Seal the gap between a robot wrist's housing and its plastic lid against dust and splashing water.

The housing is a tube, 76 mm outside and about 70 mm inside, cut off at a slant of 20°. The lid's rim lies parallel to the cut and reaches 1 mm further out. Three standoffs stop the lid 1.35 mm above the housing, measured along the tube, so that 1.27 mm remain square to the two slanted faces. The lid's screws sit inside the tube and pass no holes through the seal.

The lid is light plastic held by three M3 screws, so it can't press hard. It comes off for service and should take the seal with it. Yearly need: 18,000.

A slanted cut through a round tube is an ellipse, so the gasket is an elliptical ring: 81.9 × 77 mm outside and 75.3 × 70.8 mm inside. The inner edge stays just outside the housing's bore. The outer edge stands 0.5 mm beyond the housing's wall, still under the lid's rim, so a slightly misplaced gasket still reaches the wall's outer edge.

Soft closed-cell foam seals with little force, which spares the plastic lid. The sheet is 2 mm thick. In the 1.27 mm gap it is squeezed by 0.73 mm, or 37%, enough to take up small errors in both rims.

The ring is flat, so a steel-rule die cuts it from sheet in one stroke with a cheap tool. An adhesive face holds it to the lid when that comes off. IP54 is still to be tested on the closed joint.

CAD program (build123d, mm):

```python
"""Wrist lid gasket."""

import math
from functools import cache
from types import SimpleNamespace as Sizes
from build123d import *

WRIST = Sizes(
    name="Wrist", rated=14, peak=28, radius=38, mouth=-45.5, crotch=4, rim=24.5, slant=20,
    lid_top=56, lid_dome=200, lid_crown=0, lid_corner=11, lid_draft=4.5, post_circle=29, posts=(45, 180, 315), lid_screw=6,
    # hat-type strain wave gear, size 14
    gear_r=35, gear_face=-46.5, spline_r=25, spline_h=6, teeth_r=17.8, pilot_r=18, pilot_h=1, race_r=26.5, roller=1.8, race_z=-37.5, hat=2.4, seat=-23,
    screw=3, screws=8, gear_circle=32, gear_screw=25, output_circle=22, output_screw=16, first_screw=0, boss_top=-8,
    brim_r=25.5, brim_ring=(54, 1), spline_ring=(38, 0.6), cam_l=7.5,
    # output flange, cable tube, shaft, bearings and seals
    floor=-50.5, funnel_end=-60, tube_r=6.35, tube_seat=6, tube_bore=5, shaft_bore=7, shaft_end=9, journal=10, bearing_r=13.5, bearing_w=4, preload=1.5,
    end_seal=(12, 3), shaft_seal=(13, 4), plate_t=3, hub_r=16, flat=0.5, clip=(8.5, 1.2, 2.4, 3.9),
    # frameless motor 50 x 14
    stator_r=25, gap_r=17.5, stack=14, stack_top=-1, winding=4, stack_rim=1.6, rotor_seat=11.5, overhang=1, collar=12.5, web=3, lead_hole=(24, 5),
    # brake, encoders and board
    preload_spring=(11.9, 13.2, 0.45), brake_spring=(10, 12.8, 0.3), spring_ratings=((50, 3), (80, 4)), shim_r=14, nut_thread=17, nut_holes=(12.2, 2.5),
    washer_r=13, star_root=12, star_tip=20.5, star_arm=(3.2, 2), solenoid=(22, 215), catch_boss=(5.8, 11.6), catch_l=6.5, catch_seat=(7, 0),
    encoder_bore=7.5, encoder_r=15, pole_pairs=32, board_z=24, board_r=33.3, notch=(23, 18),
    support_edge=24.5, branch_bush=27, keyhole=6,
    power_plugs=((7, 26), (-4, 26)), bus_plugs=((5, 18.5), (-14, 22)), motor_plug=(4, -26), wire_top=45, tails=((45, 45), (40, 40)),
    supply_pins=1, phase_pins=1, motor_leads=("AWG24 silicone", 1.6, 80),
)
GASKET_SHEET = 2


def gasket_radii(j):
    """Half axes of the gasket's outer and inner edge."""
    return [(r / math.cos(math.radians(j.slant)), r) for r in (j.radius + 0.5, j.radius - 2.6)]


def gasket(j):
    outer, inner = gasket_radii(j)
    with BuildPart() as seal:
        with BuildSketch():
            Ellipse(*outer)
            Ellipse(*inner, mode=Mode.SUBTRACT)
        extrude(amount=GASKET_SHEET)  # closed-cell foam, self-adhesive toward the lid, squeezed by 37%
    return seal.part


@cache
def make_wrist_lid_gasket():
    return gasket(WRIST)


result = make_wrist_lid_gasket()
```
